- Upper cover over the flight computer at a spraying drone's nose; it comes off for service.
- Datum: ground, z = 0; middle of the rotors, x = y = 0; the nose points to -y.
- Below lies the nose cover. Its upper edge runs in a plane that rises toward the rear, through about (±78, -457, 330), (±126, -349, 357) and (±125, -197, 396), with corners rounded at 10 mm. A 4 mm foam strip goes between the two, and the outer faces should run on.
- Three posts with M3 threads: tops at (±72, -350, 365) and (0, -212, 403).
- The computer's case reaches z = 346.
- Behind, a tank's front face stands at y = -190.
- Rotor tips sweep circles of 457 mm radius about (±550, -550), at about z = 370.
- Rotor wash, sun, rain, hosing.
- 3,000 a year.

A weather cover in full sun with almost no load: I mould it in ASA, which keeps its colour and toughness outdoors, with a 2.2 mm wall.

The outer faces continue the planes of the nose cover, so the sides lean inward as they rise. At the height of the rotor tips this leaves more than 15 mm between blade and hood. The top is a single arc that climbs from z = 346 at the front to 436 at the rear, which clears the computer and all three posts. A short rear wall closes it about 4 mm ahead of the tank.

The lower rim is cut parallel to the nose's edge and 3 mm above it. Square to the rim the gap is 2.9 mm, which squeezes the 4 mm foam strip by about a quarter. A rim 4 mm up, the strip's own thickness, would leave a gap of 3.9 mm and the foam all but unsqueezed, so rain and hosing could get past it.

Three wells reach down from the top to the posts. Each ends in a 2 mm floor with a 3.4 mm hole, so the M3 heads sit sunk in the surface and three screws free the whole hood.

CAD program (FreeCAD, mm):

```python
"""Hood."""

import math
import FreeCAD as App
import Part
from FreeCAD import Vector


def both(*points):
    """The points and their mirror images in the first coordinate."""
    return [(s * p[0], *p[1:]) for p in points for s in ((1, -1) if p[0] else (1,))]


def slope(angle):
    return math.tan(math.radians(angle))


ARM_Z = 275
DRAFT = 1
WALL = 2  # floor of the screw wells
SHEET = 2
CLEAR = {2.9: 3.3, 3: 3.4, 4: 4.5, 4.2: 4.6, 5: 5.5, 6: 6.6}  # clearance hole of each screw
CANOPY_WALL, CANOPY_EDGE = 2.2, 10
CANOPY_TIP, CANOPY_CORNER, CANOPY_FLANK = (0, -463, 314), (90, -463, 314), (152, -372, 314)
VENT_FACET = (CANOPY_CORNER, (1, -0.68, -0.17))
CANOPY_FACETS = [(CANOPY_TIP, (0, -1, 0.36)), (CANOPY_TIP, (0, -1, -0.19)), VENT_FACET, (CANOPY_CORNER, (1, -0.68, 0.95)),
                 (CANOPY_FLANK, (1, -0.16, 0.68)), ((150, -372, 314), (1, -0.04, -0.05)), ((128, -380, 212), (1, -0.06, -1)), ((0, -442, 203), (0, -0.035, -1))]
HOOD_CROWN = [(-455, 346), (-320, 404), (-196, 436)]
HOOD_BACK = ((0, -194, 402), (0, 1, 0.12))
SEAM_AT, SEAM_UP, SEAM_GAP = (0, -455, 331), (0, -0.25, 1), 3  # the gap squeezes the 4 mm foam strip by a quarter
HOOD_FRONT_POSTS, HOOD_FRONT_POST = both((72, -350)), 60
HOOD_REAR_POSTS, HOOD_REAR_POST = [(0, -212)], 100
FRAME_GAP = 52
CEILING = ARM_Z + FRAME_GAP / 2
DECK_TOP = CEILING + SHEET
SHELF_TOP = CEILING + 2 * SHEET


def pins(points, d, z0, z1, draft=0):
    """Round posts, d across at z0, that narrow by the draft toward z1."""
    high = z1 - z0
    if draft:
        return [Part.makeCone(d / 2, d / 2 - high * slope(draft), high, Vector(x, y, z0)) for x, y in points]
    return [Part.makeCylinder(d / 2, high, Vector(x, y, z0)) for x, y in points]


def trim(shape, point, normal):
    """Cuts off all that lies beyond the point along the normal."""
    size = 4000
    beyond = Part.makeBox(size, size, size, Vector(-size / 2, -size / 2, 0))
    beyond.Placement = App.Placement(point, App.Rotation(Vector(0, 0, 1), normal))
    return shape.cut(beyond)


def faceted(facets, radius, inset=0, crown=None):
    """A body bounded by facets (point, outward normal) and their mirror images in x, with round edges; crown is an arc (y, z) over its top."""
    body = Part.makeBox(1200, 1200, 1200, Vector(-600, -600, -600))
    for point, normal in facets:
        for side in (1, -1) if normal[0] else (1,):
            p, n = (Vector(side * w[0], w[1], w[2]) for w in (point, normal))
            n.normalize()
            body = trim(body, p - n * radius, n)
    if crown:
        arc = Part.Circle(*(Vector(0, y, z) for y, z in crown))
        center = arc.Center
        body = body.common(Part.makeCylinder(arc.Radius - radius, 600, Vector(-300, center.y, center.z), Vector(1, 0, 0)))
    return body.Solids[0].makeOffsetShape(radius - inset, 1e-4, inter=True, join=0)


seats = [(HOOD_FRONT_POSTS, SHELF_TOP + HOOD_FRONT_POST), (HOOD_REAR_POSTS, DECK_TOP + HOOD_REAR_POST)]

room = faceted([*CANOPY_FACETS, HOOD_BACK], CANOPY_EDGE, CANOPY_WALL, crown=HOOD_CROWN)
for points, z in seats:
    room = room.cut(pins(points, 12, z, z + 40, -DRAFT))

hood = faceted([*CANOPY_FACETS, HOOD_BACK], CANOPY_EDGE, crown=HOOD_CROWN)
hood = hood.cut(room)
hood = trim(hood, Vector(*SEAM_AT) + Vector(0, 0, SEAM_GAP), Vector(*SEAM_UP) * -1)
for points, z in seats:  # sunk screw seats
    hood = hood.cut(pins(points, 8, z + WALL, z + 45, -DRAFT))
    hood = hood.cut(pins(points, CLEAR[3], z - 1, z + 3))

result = hood.removeSplitter()
Part.show(result)
```
